In an eluent generator, a stack of ion exchange membranes, 14.3 mm across and 4 mm thick when squeezed, holds 340 bar of water below it against an unpressurised electrolyte above. This part lies between the stack and the bolt that squeezes it. It must press on the whole stack and still let potassium hydroxide reach it. From the stack's upper face, the pod's plain bore, 14.5 mm wide, runs up 5 mm to where the bolt's thread begins. The bolt's foot is 14 mm across, with a central hexagonal bore 6 mm across flats through which the electrolyte comes. With two in each system, we need 1,600 a year.

The block is a disc, 14.45 mm across and 5 mm thick, which fills the plain bore up to the bolt. It is turned and drilled from PPS-GF40, chosen for strength and its resistance to the alkali.

Nineteen through channels of 0.7 mm feed the electrolyte, 1.3 mm apart in a hexagonal pattern. Their outer edges reach 2.95 mm from the centre, so all of them open into the bolt's bore. The small width protects the membranes: their shear over a channel is 34 x 0.7 / (4 x 4) = 1.5 MPa.

The block itself must span the 6 mm bore. As a supported disc it sees 1.25 x 34 x (3/5)² = 15 MPa. Only 0.6 of each 1.3 mm is left between channels, which raises that to about 33 MPa, well within the material's strength. Whether its glass filler bleeds ions into strong alkali is to be tested.

The model, in OpenSCAD:

```openscad
// Compression block.

$fn = 96;

// the block behind the membranes, and its channels for the electrolyte
BACKING = [14.45, 5];  // diameter, thickness
CHANNEL = 0.7;
CHANNEL_PITCH = 1.3;
CHANNELS = [
    for (i = [-2:2], j = [-2:2])
        if (abs(i + j) < 3)
            [CHANNEL_PITCH * (i + j / 2), CHANNEL_PITCH * j * sin(60)]
];

eps = 0.01;

difference() {
    cylinder(d = BACKING[0], h = BACKING[1]);

    for (p = CHANNELS)
        translate([p[0], p[1], -eps])
            cylinder(d = CHANNEL, h = BACKING[1] + 2 * eps);
}
```
